- Gives a cable tie something to hold on a subframe's tower, on one side of the car.
- Datum: w inboard across the tower's rear wall; h down from the underside of the tower's lid.
- The wall is flat from w = 2 to 24, then rounds off with an 8 mm radius to the tower's inner face at w = 32.
- Tie: up to 5 mm wide, through a hole at w = 29, h = 12.
- The lid's weld needs the top 2 mm of the wall.
- Load: a few newtons of cable. Splash and salt.
- 200,000 a year.

A few newtons need no strength, so this is the simplest bent strip: S355MC, 3.04 mm thick and 20 mm wide, from a progressive die.

It is centred at h = 12, so its upper edge stays 2 mm below the lid. It starts at w = 2 and lies on the flat wall for 22 mm, where it is welded. From there it runs on past the rounded corner. The 6.5 mm hole at w = 29 lies over that corner, where the wall falls away and the tie can pass behind the tab.

The closed hole keeps the tie on the tab. The end is bent 60° toward the tower's inner face, which turns its sheared edge away from a cable on the tab's outer face. The bend has an inside radius of 1.5 thicknesses and starts 6 mm from the hole's edge, so the hole can be punched flat and stays round.

The part in FreeCAD (millimetres):

```python
"""Cable tab. x = 12 - h and y = w - 2; the face at z = PLATE lies on the tower's wall."""

import FreeCAD as App
import Part
from FreeCAD import Vector
from math import cos, radians, sin, tan

PLATE = 3.04
BEND = 1.5
WIDTH, FIRST, TURN, LEG = 20, 40, 60, 9
TAB_HOLE = (27, 6.5)
CORNER = 3  # on the ends of strips


def edge_at(shape, middle):
    return min(shape.Edges, key=lambda edge: edge.CenterOfMass.distanceToPoint(middle))


# Side profile (y, z) with sharp bends; the first leg lies on z = 0
angle = radians(TURN)
end_y = FIRST + LEG * cos(angle)
end_z = PLATE / 2 + LEG * sin(angle)
dy, dz = PLATE / 2 * sin(angle), PLATE / 2 * cos(angle)
shift = PLATE / 2 * tan(angle / 2)

profile = [
    (0, 0),
    (FIRST + shift, 0),
    (end_y + dy, end_z - dz),
    (end_y - dy, end_z + dz),
    (FIRST - shift, PLATE),
    (0, PLATE),
]
points = [Vector(-WIDTH / 2, y, z) for y, z in profile]
tab = Part.Face(Part.makePolygon(points + points[:1])).extrude(Vector(WIDTH, 0, 0))

# Inside and outside of the bend
tab = tab.makeFillet(BEND * PLATE, [edge_at(tab, Vector(0, FIRST - shift, PLATE))])
tab = tab.makeFillet((BEND + 1) * PLATE, [edge_at(tab, Vector(0, FIRST + shift, 0))])

# Corners on the two ends
corners = [
    edge_at(tab, Vector(x, y, z))
    for y, z in [(0, PLATE / 2), (end_y, end_z)]
    for x in (-WIDTH / 2, WIDTH / 2)
]
tab = tab.makeFillet(CORNER, corners)

tab = tab.cut(Part.makeCylinder(TAB_HOLE[1] / 2, PLATE, Vector(0, TAB_HOLE[0], 0)))

result = tab
Part.show(result)
```
